A small antenna gimbal is handled and run on the bench on this stand, which must not tip when the gimbal leans over. From the stand's centre, the gimbal's foot has 3.4 mm holes at (±32.5, ±18.5) mm and 2.02 mm holes at (−32.5, 0) and (32.5, −3), which slide over 2 mm dowels bonded into the stand; the M3 screws reach 4.5 mm into the stand and the dowels 4 mm. A cable clamp needs an M3 thread at (−42, −41). Four rubber feet, 12 mm across, sit at 68 mm radius, every 90°. The gimbal weighs about 10.6 N with its antenna and can lean with a moment of 0.6 N·m in any direction. The stand must fit a 200 mm circle. It is used indoors, and 20 are needed a year.

Tipping settles the size. Between two feet the tipping line runs 68 × cos 45° = 48 mm from the centre. An aluminium disc 164 mm across and 7 mm thick weighs about 3.8 N, so (10.6 + 3.8) × 0.048 = 0.69 N·m holds against 0.6. The disc also carries the feet, which reach out to 74 mm, on the flat inside its 3 mm rounded rim.

I turn it from a slice of 6061-T6 bar, then drill, tap and ream it on the mill. The 7 mm thickness takes the full 4.5 mm of screw and 4 mm of dowel, and lets every hole go straight through. The dowel holes are 2.02 mm. With one of them 3 mm aside, the gimbal fits one way round only. There is also a spare M3-size thread for an insert at 58 mm radius, and two plain 5.5 mm holes. The finish is black anodise.

CAD program (CadQuery, mm):

```python
"""Stand."""

import math
import cadquery as cq


def polar(r, angle, centre=(0, 0)):
    return (centre[0] + r * math.cos(math.radians(angle)), centre[1] + r * math.sin(math.radians(angle)))


STAND_T = 7
STAND_D = 164
STAND_EDGE = 3
SPARE_HOLES, SPARE_D = [polar(58, 30), polar(58, 210)], 5.5
CLAMP_SCREW = (-42, -41)
STAND_INSERT = polar(58, 270)
DOWEL_HOLE = 2.02  # m6 dowels are bonded in one piece and slide in the other
MOUNT_X, MOUNT_Z = 32.5, 18.5
MOUNT_SCREWS = [(i * MOUNT_X, j * MOUNT_Z) for i in (-1, 1) for j in (-1, 1)]
MOUNT_DOWELS = [(-MOUNT_X, 0), (MOUNT_X, 3)]  # one stands aside, so it mounts one way round

STAND_DOWELS, STAND_THREADS = [(x, -z) for x, z in MOUNT_DOWELS], MOUNT_SCREWS + [CLAMP_SCREW, STAND_INSERT]

result = (
    cq.Workplane("XY")
    .circle(STAND_D / 2)
    .extrude(STAND_T)
    .edges("%CIRCLE")
    .fillet(STAND_EDGE)
    .cut(cq.Workplane("XY").pushPoints(SPARE_HOLES).circle(SPARE_D / 2).extrude(STAND_T))
    .cut(cq.Workplane("XY").pushPoints(STAND_THREADS).circle(3 / 2).extrude(STAND_T))
    .cut(cq.Workplane("XY").pushPoints(STAND_DOWELS).circle(DOWEL_HOLE / 2).extrude(STAND_T))
)
```
